In a robot's elbow this part holds the motor's stator and the rear bearing in line with the reducer. The datum is the reducer's flange (110 mm, twelve M4 screws on 102 mm), whose 90 mm body reaches 27.5 mm back. The joint's housing has a 95 mm bore, 10 mm long, whose face lies 4 mm behind the datum, in a recess of 115.5 mm. The stator, 85 mm, has its iron from 39 to 62 mm and coils of 80.6 mm reaching 5.5 mm beyond. A bearing of 65 mm outside lies from 69.5 to 76.5 mm and must slide, as a wave spring in the 1.5 mm behind it presses it forward. A brake is fixed at 78 mm by M3 screws, six on an 86 mm circle, at 0, 90, 120, 210, 240 and 330 degrees, anticlockwise as seen from the reducer; the motor's leads pass it at 180. The motor's plug, 21 x 16 mm, stays on its leads and must get out. Purge air must pass before and behind the coils. Torque is 204 N m at the reducer's flange, 3.5 N m at the brake. 24 a year.

Stator, bearing and reducer must share one axis, so one turned piece holds all three. Aluminium 6061-T6 carries the motor's heat to the housing; it is anodised with the fits masked.

A 4 mm flange is clamped between reducer and housing. At 204 N m each of the twelve screws answers for 204 / 0.051 / 12 = 333 N. Only the first 10 mm behind the flange fit the housing's bore; the rest is 0.6 mm smaller and goes in easily.

Inside, the bore steps down: 90.06 mm for the reducer, 85.06 for the glued stator, a ledge that stops its iron, 81.4 round the coils. The bearing's seat of 65.02 mm goes right through, so the bearing can slide and is fitted from behind.

A notch 27 mm wide and 18 high, open to the rear, lets the plug out and air through. It leaves 3 mm of wall round the bearing. Four 6.5 mm holes at the coils' front end complete the air's way.

CAD program (CadQuery, mm):

```python
"""Elbow can. The datum, the reducer's flange, lies at z = 43; what lies behind it has a lower z."""

import math
import cadquery as cq

PLAY = 0.1
SEAT_PLAY = 0.02
BOND = 0.06
SPRING_ROOM = 1.5
VENT_D, VENTS, PLUG_PLAY, PLUG_NOTCH_R = 6.5, 4, 6, 4.5  # the purge's way into can and shaft (IEC 60079-2), and the motor plug's way out of the can
RING_SCREWS = 12
BOARD_SCREWS = 3
BOARD_T = 1.6
SPACER_L = 7
LEAD_ANGLE = 180
BRAKE_ANGLE = 90
PITCH = {3: 0.5}
CLEAR = {4: 4.5}

front = 59
can_d, can_rim, can_flange, ledge_t = 95, 115, 4, 10
gear_pcd, gear_bolt, gear_body, gear_depth, gear_rise, gear_length = 102, 4, 90, 27.5, 21, 55.5
motor_od, motor_stack, motor_overhang, motor_rim = 85, 23, 5.5, 2.2
bearing_od, bearing_width = 65, 7
brake_l = 18
board_pcd, board_bolt, board_screw = 86, 35, 3
motor_socket_w = 21
lead_r, lead_slot = 38, 5

# Heights count along the joint's axis from the middle of the housing's port, toward the output.
out = front + 5  # the reducer's output face
seat = out - gear_rise  # under the reducer's flange
ledge = seat - can_flange  # the housing's face under the can's flange
hub = out + 1 - gear_length  # the reducer's input end
stack_top = hub - 5.5
stack_end = stack_top - motor_stack
bearing_top = stack_end - motor_overhang - 2
can_end = bearing_top - bearing_width - SPRING_ROOM
notch_root = lead_r - lead_slot / 2
notch_w = math.ceil(motor_socket_w) + PLUG_PLAY
notch_h = stack_end + 2 - can_end


def broken(corners):
    """Corners (r, z) or (r, z, chamfer) of a turned section, with the chamfers put in."""
    points = []
    for before, corner, after in zip(corners[-1:] + corners, corners, corners[1:] + corners[:1]):
        if len(corner) == 2:
            points.append(corner)
        for other in (before, after) if len(corner) == 3 else ():
            share = corner[2] / math.dist(corner[:2], other[:2])
            points.append(tuple(a + (b - a) * share for a, b in zip(corner[:2], other)))
    return points


# Holds the stator; the rear bearing's seat goes right through, with no shoulder. Its flange lies under the reducer's.
fit, body, stator = (can_d - PLAY) / 2, (gear_body + BOND) / 2, (motor_od + BOND) / 2
coils, race, under = motor_od / 2 - motor_rim + 0.4, (bearing_od + SEAT_PLAY) / 2, seat - gear_depth - 1
can_corners = [
    (race, can_end, 0.5),
    (fit - 0.3, can_end, 0.5),
    (fit - 0.3, ledge - ledge_t - 2),
    (fit, ledge - ledge_t),
    (fit, ledge),
    (can_rim / 2, ledge, 0.5),
    (can_rim / 2, seat, 0.3),
    (body, seat, 0.5),
    (body, under),
    (stator, under, 0.5),
    (stator, stack_end),
    (coils, stack_end),
    (coils, bearing_top),
    (race, bearing_top, 0.3),
]
can = cq.Workplane("XZ").polyline(broken(can_corners)).close().revolve(360, (0, 0, 0), (0, 1, 0))

# Reducer screws
can = can.cut(
    cq.Workplane("XY", origin=(0, 0, seat))
    .polarArray(gear_pcd / 2, 0, 360, RING_SCREWS)
    .circle(CLEAR[gear_bolt] / 2)
    .extrude(-can_flange)
)

# Board and brake screws: thread, and tap drill below it
thread_l = board_bolt - BOARD_T - SPACER_L - brake_l
for start in (0, BRAKE_ANGLE):
    for d, depth in (
        (board_screw, thread_l),
        (board_screw - PITCH[board_screw], thread_l + 3 * PITCH[board_screw]),
    ):
        can = can.cut(
            cq.Workplane("XY", origin=(0, 0, can_end))
            .polarArray(board_pcd / 2, start, 360, BOARD_SCREWS)
            .circle(d / 2)
            .extrude(depth)
        )

# The vents lie before the windings, and the notch behind them.
vent = (
    cq.Workplane("YZ", origin=(can_d / 2, 0, stack_top + 6))
    .circle(VENT_D / 2)
    .extrude(-((can_d - motor_od) / 2 + 0.5))
)
for k in range(VENTS):
    can = can.cut(vent.rotate((0, 0, 0), (0, 0, 1), 45 + k * 360 / VENTS))

notch = (
    cq.Workplane("XY", origin=(notch_root, 0, can_end))
    .box(can_d / 2, notch_w, notch_h, centered=(False, True, False))
    .edges("|Z")
    .fillet(PLUG_NOTCH_R)
    .rotate((0, 0, 0), (0, 0, 1), LEAD_ANGLE)
)
can = can.cut(notch)

result = can
```
